Two infrared beacons guide a robot back to its dock. They shine through this part, which also closes the top of the bay that the robot enters. Datum: the dock's centre on the floor; y back, z up, in mm.

The bay's back is an arc of radius 270.7, apex y −36.5, out to x ±134. Below z 87 there is a finished wall; its ribs at x ±30, ±81 and ±118 rise to z 97, with their fronts 3.2 behind the arc, and take glue. The side cheeks end at z 123.8, and a tub's floor lies at z 128.5. Stops at x ±60 and ±110 stand 3.5 behind the arc, near the top.

The beacons sit at x ±20, z 114, and shine forward, turned out by 17°. They should not be seen. The robot's back is 82 high; only hands touch this part. 300,000 a year.

Infrared must pass but the boards should stay hidden, so I choose a dark polycarbonate that is clear to infrared. It also takes knocks from hands without cracking.

Wall and ceiling are one moulding. That leaves no seam above the robot, and the ceiling keeps the curved wall in shape. The wall starts 0.9 mm behind the bay's arc. It is 2.5 mm thick at the top and thins to about 1.8 mm at z 87, through draft on both faces. No rib or boss crosses the beams.

The ceiling, 2.3 mm thick, lies just above the cheeks and clears the tub's floor by 2.2 mm. The lower edge is glued to the ribs, with a gap of about 0.1 mm for the glue. The stops back the upper edge with 0.1 mm of play, so the top needs no screws that would show through.

CAD program (CadQuery, mm):

```python
"""Beacon window. The bay's upper wall, clear to infrared, and its ceiling."""

import math
import cadquery as cq

DOCK_WIDE = 320
DOCK_DEEP = 210
DOCK_WALL = 2.8
DOCK_DRAFT = 0.55  # the upright walls lean in by this
DOCK_BOW = 700
DOCK_CORNERS = (32, 22)
DOCK_BAY_X, DOCK_BAY_Z, CHEEK_END, BAY_APEX, BAY_SEAM = 139.5, 126, (134, -72), -36.5, 87

x, top = CHEEK_END[0] + 2, DOCK_BAY_Z

# The hollow that the robot's back stands in.
bay_r = (CHEEK_END[0] ** 2 + (BAY_APEX - CHEEK_END[1]) ** 2) / (2 * (BAY_APEX - CHEEK_END[1]))
bay_y = BAY_APEX - bay_r

# The upper wall: a conical ring, thinner towards the seam, cut off at the cheeks.
height = top - 2 - BAY_SEAM
lean = height * math.tan(math.radians(DOCK_DRAFT))
end = CHEEK_END[1] + 0.2
cheeks = (
    cq.Workplane("XY", origin=(0, 0, top - 2))
    .center(0, end / 2)
    .rect(2 * x, -end)
    .extrude(-height, taper=DOCK_DRAFT)
)
wall = (
    cq.Workplane("YZ", origin=(0, bay_y, 0))
    .polyline([
        (-(bay_r + 0.9), top - 2),
        (-(bay_r + 3.4), top - 2),
        (-(bay_r + 3.4 - lean), BAY_SEAM),
        (-(bay_r + 0.9 + lean), BAY_SEAM),
    ])
    .close()
    .revolve(360, (0, 0), (0, 1))
    .intersect(cheeks)
)

# The ceiling: within the dock's outline, with its bowed front and round corners.
inset = DOCK_WALL + 0.3
thick = 2.3
plane = cq.Workplane("XY", origin=(0, 0, top - 2))
bow = plane.center(0, DOCK_BOW + inset - DOCK_DEEP / 2).circle(DOCK_BOW).extrude(thick)
ceiling = (
    plane.center(0, -DOCK_DEEP / 2)
    .rect(DOCK_WIDE - 2 * inset, DOCK_DEEP)
    .extrude(thick)
    .intersect(bow)
    .edges("|Z").edges("<Y")
    .fillet(DOCK_CORNERS[0] - inset)
    .intersect(plane.center(0, -75).rect(2 * (DOCK_BAY_X + 1), 150).extrude(thick))
    .intersect(plane.center(0, bay_y).circle(bay_r + 3.4).extrude(thick))
)

result = wall.union(ceiling)
```
